On either side of the wearer's elbow, a hinge shows two round pin heads toward the arm. They are 19 mm across, 3 mm high and 36 mm apart, on a cheek plate 26 mm wide with rounded ends. Cover them so that they don't press into the elbow.

The heads of the two hinges face each other across 92 mm, and at least 80 mm must stay free for the arm. The cover moves with the cheek plate and rubs lightly on a sleeve; it carries no load from the lift. Eight a year, for dry indoor use.

Only 12 mm can be given away between the two hinges, or 6 mm a side. A 3 mm foam pad uses half of that and leaves about 86 mm for the arm.

One pad spans both heads, so no gap between them can catch the sleeve. It is a slot shape, 62 × 26 mm, with its end radii centred on the pins. That covers each 19 mm head with 3.5 mm to spare all round, so the soft edge meets the arm before the metal rim does. Its width equals the cheek's, so it doesn't stick out past the hinge.

It is cut flat from sheet foam by laser, which needs no tool for eight a year, and glued to the heads. The shape is even both ways, so one pad fits every position.

The part in CadQuery (millimetres):

```python
"""Elbow pad. Covers the pins' heads on each side of the elbow"""

import cadquery as cq

MODULE = 2
TEETH = 18
AXLES = MODULE * TEETH
CHEEK_W = 26
ELBOW_PAD_T = 3

result = (
    cq.Workplane("XZ")
    .center(0, -AXLES / 2)
    .slot2D(AXLES + CHEEK_W, CHEEK_W, 90)
    .extrude(ELBOW_PAD_T / 2, both=True)
)
```
